- Joins a rod in vacuum to a guide shaft in air, and closes the moving end of a metal bellows. Vacuum is inside the bellows.
- Datum: the bellows' lower end. Angles are seen from below.
- Bellows: 15 mm inside, 30 outside, to be welded on. At the upper stop it is 21.5 mm long; it is solid at 19.2. This part must then be able to push the fixed ring above it (bore 12) home before the bellows is solid.
- Rod: 10 mm, ending at +5, with a 3 mm slot 7.5 deep in its end, along 0°. A flat at its upper end faces 0° too.
- Shaft: 8 mm stub, 14 long, shoulder at -11.5; its sunk flat faces 0°, 3.2 from the axis and 9 long, with its middle at -6.25.
- Switch rod: M4 stud, 5.5 long, 16.5 off the axis at -94.5°.
- Runs in a 40 mm bore.
- Load: 157 N push, 118 N pull, 0.8 N m.
- 300 a year.

The welds and the vacuum call for 316, turned from bar. The rod and the shaft get separate blind sockets with a 2 mm web between them, so air can't leak past the shaft into the vacuum.

A 14 mm hub, 20 long, runs up inside the bellows. At the upper stop it is 1.5 mm short of the fixed ring, so a further push seats that ring. For the bellows' weld I turn a relief that leaves a lip 0.4 mm thick, matched to thin diaphragms. The rod is welded to a thin nose on the hub.

A 3 mm cross pin in the rod's slot sets the angle before welding, and a 1.5 mm hole vents the socket's floor through that slot. The slot also fits half a turn round, so before welding check that the rod's flat is on the vent's side. Two M4 set screws enter the stub's sunk flat, so a pull can't draw it out. Flats 31 mm apart give their holes a square start. The 39 mm disc also takes the switch rod's thread.

The part in FreeCAD (millimetres):

```python
"""Bellows collar. z = 0 is the nose's upper end and Z points down; the bellows' lower end, the brief's datum, lies at z = 22. A web parts its two sockets, so that no leak passes the rod's weld. The cross pin and the set screws lie along X."""

import math
import FreeCAD as App
import Part
from FreeCAD import Vector

ROD_D = 10
PITCH = {2: 0.4, 2.5: 0.45, 3: 0.5, 4: 0.7, 5: 0.8, 6: 1}  # ISO 261 coarse
POINT = 0.3  # height of a drill's point, in diameters
ARM_TURN, CLAMP_ANGLE = -7.5, 192  # degrees; together they turn the collar's X in the machine
GUIDE_TURN = ARM_TURN + CLAMP_ANGLE  # the angle of the collar's X in the machine; the rod's slot, the cross pin and the set screws lie along it
BELLOWS_OD = 30
BELLOWS_SHUT = 21.5
LIP_H = 1
LIP_ROOT_D, LIP_RELIEF_W = 28, 0.6  # a relief leaves a thin lip for the bellows' weld
COLLAR_HUB_D, COLLAR_HUB_L, COLLAR_NOSE_D, COLLAR_NOSE_L = 14, BELLOWS_SHUT - 1.5, 11.2, 2  # the nose is the lip of the rod's weld
COLLAR_D, COLLAR_T, COLLAR_FLATS = 39, 10.5, 31
COLLAR_LIP_Z = COLLAR_NOSE_L + COLLAR_HUB_L
COLLAR_L = COLLAR_LIP_Z + LIP_H + COLLAR_T
COLLAR_OUTSIDE = [(COLLAR_NOSE_D, 0), (COLLAR_NOSE_D, COLLAR_NOSE_L), (COLLAR_HUB_D, COLLAR_NOSE_L, 0.2), (COLLAR_HUB_D, COLLAR_LIP_Z), (BELLOWS_OD, COLLAR_LIP_Z),
                  (BELLOWS_OD, COLLAR_LIP_Z + LIP_H), (COLLAR_D, COLLAR_LIP_Z + LIP_H, 0.3), (COLLAR_D, COLLAR_L, 0.3)]
COLLAR_RELIEF = (LIP_ROOT_D, COLLAR_LIP_Z + LIP_H - LIP_RELIEF_W, LIP_RELIEF_W)
ROD_SOCKET_L, STUB_SOCKET_L = 17, 14.5
CROSS_PIN_D = 3
CROSS_PIN_PRESS = 0.02
CROSS_PIN_Z, SOCKET_VENT_D, SOCKET_VENT_Z = ROD_SOCKET_L - 2.5, 1.5, ROD_SOCKET_L - 5.8
STUB_D = 8
STUB_SCREW_PITCH = 4.8
STUB_SCREW_ZS = [COLLAR_L - COLLAR_T / 2 + side * STUB_SCREW_PITCH / 2 for side in (-1, 1)]
TAIL_Y = 16.5
TAIL_STUD_D = 4
TAIL_STUD_L = 5.5

ORIGIN, X, Z = Vector(0, 0, 0), Vector(1, 0, 0), Vector(0, 0, 1)


def polar(r, angle, centre=(0, 0)):
    return centre[0] + r * math.cos(math.radians(angle)), centre[1] + r * math.sin(math.radians(angle))


def section(outside, inside=None):
    """The half section of a turned piece as (diameter, z), with its chamfers cut."""
    corners = outside + (inside or [(0, outside[0][1]), (0, outside[-1][1])])[::-1]
    points = []
    for before, (d, z, *chamfer), after in zip(corners[-1:] + corners, corners, corners[1:] + corners[:1]):
        for other in (before, after) if chamfer else ():
            share = chamfer[0] / math.hypot((other[0] - d) / 2, other[1] - z)
            points.append((d + (other[0] - d) * share, z + (other[1] - z) * share))
        points += [] if chamfer else [(d, z)]
    return points


def half(outside, inside=None):
    """That section as a face, ready to be revolved about Z."""
    points = [Vector(d / 2, 0, z) for d, z in section(outside, inside)]
    return Part.Face(Part.makePolygon(points + points[:1]))


def groove(root, z, width, mouth):
    """The section of a groove, from its root diameter to past its mouth."""
    return half([(max(root, mouth), z), (max(root, mouth), z + width)], [(min(root, mouth), z), (min(root, mouth), z + width)])


def drill_depth(d, thread_l):
    """How deep the tap drill's full diameter goes under a blind thread."""
    return thread_l + 1.6 * PITCH[d]


def drilled(d, depth):
    """The room of a drilled hole with its point, going down from z = 0."""
    points = [Vector(0, 0, 0), Vector(d / 2, 0, 0), Vector(d / 2, 0, -depth), Vector(0, 0, -depth - POINT * d)]
    return Part.Face(Part.makePolygon(points + points[:1])).revolve(ORIGIN, Z, 360)


def tapped(d, thread_l):
    """The room of a blind tapped hole, going down from z = 0."""
    thread = Part.makeCylinder(d / 2, thread_l, Vector(0, 0, -thread_l))
    return drilled(d - PITCH[d], drill_depth(d, thread_l)).fuse(thread).removeSplitter()


TAIL_PLACE = polar(TAIL_Y, 90 - GUIDE_TURN)  # the switch rod, at 90° in the machine and so at -94.5° from the collar's X

collar = half(COLLAR_OUTSIDE).revolve(ORIGIN, Z, 360)
for room in (groove(*COLLAR_RELIEF, BELLOWS_OD + 1),
             half([(ROD_D + 0.6, 0), (ROD_D, 0.3), (ROD_D, ROD_SOCKET_L)]),
             half([(STUB_D, COLLAR_L - STUB_SOCKET_L), (STUB_D, COLLAR_L - 0.3), (STUB_D + 0.6, COLLAR_L)])):
    collar = collar.cut(room.revolve(ORIGIN, Z, 360))
collar = collar.removeSplitter()

for x in (-COLLAR_FLATS / 2 - COLLAR_D, COLLAR_FLATS / 2):
    collar = collar.cut(Part.makeBox(COLLAR_D, COLLAR_D, COLLAR_L, Vector(x, -COLLAR_D / 2, 0)))

collar = collar.cut(Part.makeCylinder((CROSS_PIN_D - CROSS_PIN_PRESS) / 2, COLLAR_D, Vector(-COLLAR_D / 2, 0, CROSS_PIN_Z), X))
collar = collar.cut(Part.makeCylinder(SOCKET_VENT_D / 2, COLLAR_D, Vector(0, 0, SOCKET_VENT_Z), X))
for z in STUB_SCREW_ZS:
    collar = collar.cut(Part.makeCylinder(4 / 2, COLLAR_D, Vector(0, 0, z), X))
collar = collar.cut(tapped(TAIL_STUD_D, TAIL_STUD_L + 0.5).translated(Vector(*TAIL_PLACE, COLLAR_L)))

result = collar.removeSplitter()
Part.show(result)
```
